- Holds the rear lug of a push-rod actuator midway between two side plates. One stands on each side of the lug.
- Datum: the lug's middle plane. The lug's face lies at 6 mm, the side plate's inner face at 39 mm.
- A 10 mm shoulder screw runs through plates, spacers and lug. The lug turns on it in a bronze bush of 12 mm outside diameter, flush with the lug.
- The actuator swings through about 9°, and must stay free to do so.
- Its thrust of 2.5 kN goes from lug to screw to plates, and not through this part.
- Clean indoor use; 20 a year.

The gap is 39 − 6 = 33 mm. I make the spacer 32.9 mm long, so that each side of the lug has 0.1 mm of play and the actuator swings without being pinched.

The bore is 10.1 mm, loose on the 10 mm screw. The outside is 14 mm, so the end covers the 12 mm bush and reaches the lug around it; the bush can't creep out. That leaves a wall of nearly 2 mm, plenty for a piece that only locates.

It carries no thrust, so 6061 is strong enough and saves weight against steel. It is turned from bar, parted off and faced to length, with 0.3 mm chamfers so that no burr scrapes the lug.

The model, in OpenSCAD:

```openscad
// Anchor spacer. z runs along the screw, from the end beside the lug (6.1 mm from the lug's middle plane) out to the side plate.

$fn = 96;

PIVOT = 10;
EYE_WIDTH = 12;
LEVEL_PLATE = 12;
ROOT_WIDTH = 54;
LEVEL_Y = ROOT_WIDTH / 2 + LEVEL_PLATE;
SPACER_D = 14;

length = LEVEL_Y - EYE_WIDTH / 2;

// A turned sleeve from z = 0 up, with every edge chamfered.
module sleeve(d, length, bore, edge) {
    r = d / 2;
    mouth = min(edge, 0.3);
    rotate_extrude()
        polygon([
            [r - edge, 0], [r, edge],
            [r, length - edge], [r - edge, length],
            [bore / 2 + mouth, length], [bore / 2, length - mouth],
            [bore / 2, mouth], [bore / 2 + mouth, 0]
        ]);
}

sleeve(SPACER_D, length - 0.1, bore = PIVOT + 0.1, edge = 0.3);
```
